One pin serves both pivots of a toy wagon's magnetic coupler: upright, where the coupler swings on the wagon, and crosswise, where the magnet's drum spins. In both places it passes through 1.7 mm holes in two plastic walls, with a turning part of 1.85 mm bore between them. Each wall has an outer recess 3.2 mm wide, and the recess floors lie 10.2 mm apart. A steel washer, 3 mm across, 1.3 mm bore and 0.3 mm thick, lies in one recess. The pin must never come out, because the magnet could be swallowed, and fitting it must not squeeze the walls onto the turning part. A safety test pulls with 90 N, half on each side, with 1.4 mm between the centres of the drum's bearing and the wall's. It is used indoors and handled by children. Four pins go into each wagon, 800,000 a year.

A pin that can never come out calls for a rivet, but an ordinary rivet clamps what it joins. This one has a shoulder. The 1.6 mm body measures 10.6 mm from head to shoulder, 0.4 mm more than the walls need. The washer rests on the shoulder, and a hollow tail, 1.2 mm outside and 0.8 mm inside, is rolled over it. The setting force runs from head to anvil through steel, so the plastic stays free.

In the 90 N test the body bends with 45 x 1.4 / 0.40 = 157 N/mm². Cold-headed 304 stainless wire takes that, and doesn't rust in children's hands.

The head is 2.8 mm across and 0.5 mm high, with a chamfered edge, and fits the 3.2 mm recess. The rolled tail spreads to 1.8 mm, well over the washer's 1.3 mm bore.

Heading from wire suits the quantity and leaves little waste. The pins are then tumbled smooth and blackened.

CAD program (CadQuery, mm):

```python
"""Hinge pin. As set, head up: the hollow tail is rolled over a washer on the shoulder, so the magnet stays on the beam for good."""

import cadquery as cq

EASE = 0.2
HINGE_D, HINGE_SPAN, HINGE_PLAY = 1.6, 10.2, 0.4  # the span lies between the recesses' floors; end play keeps the rivet from squeezing them
HINGE_L = HINGE_SPAN + HINGE_PLAY  # from head to shoulder
HINGE_TIP_D, HINGE_BORE = 1.2, 0.8  # the tube beyond the shoulder
WASHER_T = 0.3
RIVET_HEAD_D, RIVET_HEAD_H, RIVET_TAIL_D, RIVET_TAIL_H = 2.8, 0.5, 1.8, 0.25
RIVET_HEAD = [(r, HINGE_L / 2 + z) for r, z in (
    (0, RIVET_HEAD_H), (RIVET_HEAD_D / 2 - EASE, RIVET_HEAD_H), (RIVET_HEAD_D / 2, RIVET_HEAD_H - EASE), (RIVET_HEAD_D / 2, 0), (HINGE_D / 2, 0))]

end, r, tip, bore = HINGE_L / 2, HINGE_D / 2, HINGE_TIP_D / 2, HINGE_BORE / 2
clinch = end + WASHER_T

result = (
    cq.Workplane("XZ")
    .polyline([(bore, -clinch), (bore, -end), (0, -end), *RIVET_HEAD, (r, -end), (tip, -end), (tip, -clinch), (RIVET_TAIL_D / 2, -clinch)])
    .threePointArc(((RIVET_TAIL_D / 2 + bore) / 2, -clinch - RIVET_TAIL_H), (bore, -clinch))
    .close()
    .revolve(360, (0, 0, 0), (0, 1, 0))
)
```
